Under the middle of a drilling drone hangs its computer, which needs a carrier; one is wanted a year. Take as datum the centre of the plane where the carrier meets four tube clamps, x forward to back. The clamps sit at x ±52, y ±70 mm, each with two M3 threads 15 mm either side of its centre along x. The board is 122 by 120 mm with M3 holes at x ±55, y ±54; its cooler rises 19 mm above the board's underside and must stay below the datum plane, its pins reach 2 mm under the board, and its fan needs air for 35 W. The plugs enter from the +x edge, over 89 mm of width and up to 15 mm above the board's underside. A 55 g tracking camera, 108 by 24.5 mm, looks out at the -x end on two M3 screws 50 mm apart. Hammer drilling shakes everything.

An open box holds board and camera in one piece and shields the board's edges. For a single piece I print it in PA12 powder, with 2 mm walls.

- The box is 132 by 128 by 29 mm outside, which leaves 3 and 2 mm round the board.
- Four bosses raise the board 5 mm off the floor, so the cooler's pins clear it by 3 mm. They take M3 heat-set inserts, as screws cut straight into nylon would wear with repeated removal.
- With the board's underside 22 mm below the rim, the cooler ends 3 mm under the clamps.
- Seven slots of 8 by 90 mm in the floor let air into the box.
- A window of 90 by 18 mm in the +x wall clears all the plugs.
- The opposite wall is tall enough to back the whole camera, and has its two holes at mid-height.
- Flanges 3 mm thick reach out under the clamps, so all eight screws go in from below, outside the box.

The part in CadQuery (millimetres):

```python
"""Computer tray. Hangs under the cross tubes; z = 0 is its rim."""

import cadquery as cq

CLEAR = {2: 2.4, 2.5: 2.9, 3: 3.4, 4: 4.5}  # clearance holes
INSERT_D, INSERT_L = {3: 4, 4: 5.6}, {3: 4, 4: 8}  # heat-set inserts: hole and length
CROSS_X = 52
CLAMP_W = 38
CLAMP_BOLT = 15
DECK_CLAMP_Y = (70, 285)
TRAY_SIZE, TRAY_WALL, TRAY_FLANGE, TRAY_BOSS = (132, 128, 29), 2, 3, 5
COMPUTER_HOLES = (55, 54)
TRACKER_BOLT = 25


def both_ways(x, y):
    return [(i * x, j * y) for i in (-1, 1) for j in (-1, 1)]


x, y, h = TRAY_SIZE[0] / 2, TRAY_SIZE[1] / 2, TRAY_SIZE[2]
flange_in, flange_out = y - 8, DECK_CLAMP_Y[0] + 6
boss_top = -h + TRAY_WALL + TRAY_BOSS

body = cq.Workplane("XY").rect(2 * x, 2 * y).extrude(-h).edges("|Z").fillet(5)
flanges = (
    cq.Workplane("XY")
    .pushPoints(both_ways(CROSS_X, (flange_in + flange_out) / 2))
    .rect(CLAMP_W + 2, flange_out - flange_in)
    .extrude(-TRAY_FLANGE)
    .edges("|Z")
    .fillet(3)
)
clamp_holes = (
    cq.Workplane("XY")
    .pushPoints(
        [(cx + s * CLAMP_BOLT, cy) for cx, cy in both_ways(CROSS_X, DECK_CLAMP_Y[0]) for s in (-1, 1)]
    )
    .circle(CLEAR[3] / 2)
    .extrude(-TRAY_FLANGE)
)
inside = (
    cq.Workplane("XY")
    .rect(2 * (x - TRAY_WALL), 2 * (y - TRAY_WALL))
    .extrude(TRAY_WALL - h)
    .edges("|Z")
    .fillet(3)
)

bosses = (
    cq.Workplane("XY", origin=(0, 0, -h + 1))
    .pushPoints(both_ways(*COMPUTER_HOLES))
    .circle(9 / 2)
    .extrude(TRAY_WALL + TRAY_BOSS - 1)
)
insert_holes = (
    cq.Workplane("XY", origin=(0, 0, boss_top))
    .pushPoints(both_ways(*COMPUTER_HOLES))
    .circle(INSERT_D[3] / 2)
    .extrude(-(INSERT_L[3] + 1.5))
)

vents = (
    cq.Workplane("XY", origin=(0, 0, -h))
    .rarray(14, 1, 7, 1)
    .rect(8, 90)
    .extrude(TRAY_WALL)
    .edges("|Z")
    .fillet(3.5)
)

# the computer's ports
ports = (
    cq.Workplane("YZ", origin=(x - TRAY_WALL, 0, 0))
    .center(0, (-h + 7 - 4) / 2)
    .rect(90, h - 7 - 4)
    .extrude(TRAY_WALL)
    .edges("|X")
    .fillet(3)
)

tracker_holes = (
    cq.Workplane("YZ", origin=(-x, 0, -h / 2))
    .pushPoints([(-TRACKER_BOLT, 0), (TRACKER_BOLT, 0)])
    .circle(CLEAR[3] / 2)
    .extrude(TRAY_WALL)
)

result = (
    body.union(flanges)
    .cut(clamp_holes)
    .cut(inside)
    .union(bosses)
    .cut(insert_holes)
    .cut(vents)
    .cut(ports)
    .cut(tracker_holes)
)
```
